A spring balancer helps a robot's shoulder: two nested compression springs in a steel barrel pull a rod inward. This part closes the barrel at the rod's end, takes the springs' full 16.4 kN and guides the rod. Datum: the barrel's end face, minus inward.

- Barrel: 245 outside, 229 bore, with a 2 mm chamfer outside for joining.
- Outer spring: 218 outside, 20 mm bar, bears at -6.
- Inner spring: 170 outside, 16 mm bar, bears at -12.
- Rod: 54.8 mm. It slides in a bought flanged bush, 65 outside and 30 long, whose flange faces inward at -24. A 65 x 7 wiper follows outside it.
- The rod's spanner flats come as near as +21.

The springs must not touch each other, and nobody should be able to open the barrel in service. Dust and spatter outside. Quantity: 200 a year.

The joint must be permanent, so the head is welded to the barrel, and S355 suits that. It is turned from both sides and painted after welding.

A spigot of 228.7 mm centres it in the barrel. The plate outside is 12 thick and has the same 2 mm chamfer as the barrel, so that the two form a groove for the weld. Counting only those 2 mm, 16.4 kN over pi x 245 x 2 is 11 MPa.

Two steps face the springs. The first, 175 across and 6 high, centres the outer spring with 1.5 mm of play at the radius, and its top is the inner spring's seat. The second, 134 across and 12 high, centres the inner spring with 2 mm. So each spring is kept in its own ring.

That second step also lengthens the 65 mm bore to 36 mm, enough for the bush and, with 1 mm standing proud, the wiper. The head ends at +12, well short of the rod's flats.

The model, in FreeCAD:

```python
"""Balancer head. z runs outward along the rod; the barrel's end face, the brief's datum, lies at z = 368."""

import math
import FreeCAD as App
import Part
from FreeCAD import Vector

BALANCER_D = 245
BALANCER_BORE = 229
BALANCER_ENDS = (-224, 380)
OUTER_SPRING, INNER_SPRING, SPRING_STEP = (218, 20, 10.5, 810, "right"), (170, 16, 13, 780, "left"), 6  # the outer one is centred on a step of head and piston
HEAD_Z = BALANCER_ENDS[1] - 24


def chamfered(points):
    """The points of a polygon whose corners (r, z, c) are chamfered."""
    result = []
    for before, (u, v, *c), after in zip(points[-1:] + points, points, points[1:] + points[:1]):
        for other in (before, after) if c else ():
            part = c[0] / math.dist((u, v), other[:2])
            result.append((u + (other[0] - u) * part, v + (other[1] - v) * part))
        result += [] if c else [(u, v)]
    return result


def turn(profile):
    """Revolves a half section (r, z, chamfer) about the z axis."""
    points = [Vector(r, 0, z) for r, z in chamfered(profile)]
    section = Part.Face(Part.makePolygon(points + points[:1]))
    return section.revolve(Vector(0, 0, 0), Vector(0, 0, 1), 360)


BARREL_END = BALANCER_ENDS[1] - 12
SPIGOT, BOSS_HEIGHT = BALANCER_BORE / 2 - 0.15, 12
SPRING_BOSS, SPRING_RIM = INNER_SPRING[0] / 2 - INNER_SPRING[1] - 2, OUTER_SPRING[0] / 2 - OUTER_SPRING[1] - 1.5  # they centre the inner and the outer spring
GUIDE_RING_Z = HEAD_Z - BOSS_HEIGHT
GUIDE_RING_D = 65
BALANCER_HEAD = [
    (GUIDE_RING_D / 2, GUIDE_RING_Z, 0.8), (SPRING_BOSS, GUIDE_RING_Z, 2), (SPRING_BOSS, HEAD_Z), (SPRING_RIM, HEAD_Z, 1), (SPRING_RIM, HEAD_Z + SPRING_STEP), (SPIGOT, HEAD_Z + SPRING_STEP, 1),
    (SPIGOT, BARREL_END), (BALANCER_D / 2, BARREL_END, 2), (BALANCER_D / 2, BALANCER_ENDS[1], 4), (GUIDE_RING_D / 2, BALANCER_ENDS[1], 0.5)]

result = turn(BALANCER_HEAD)
Part.show(result)
```
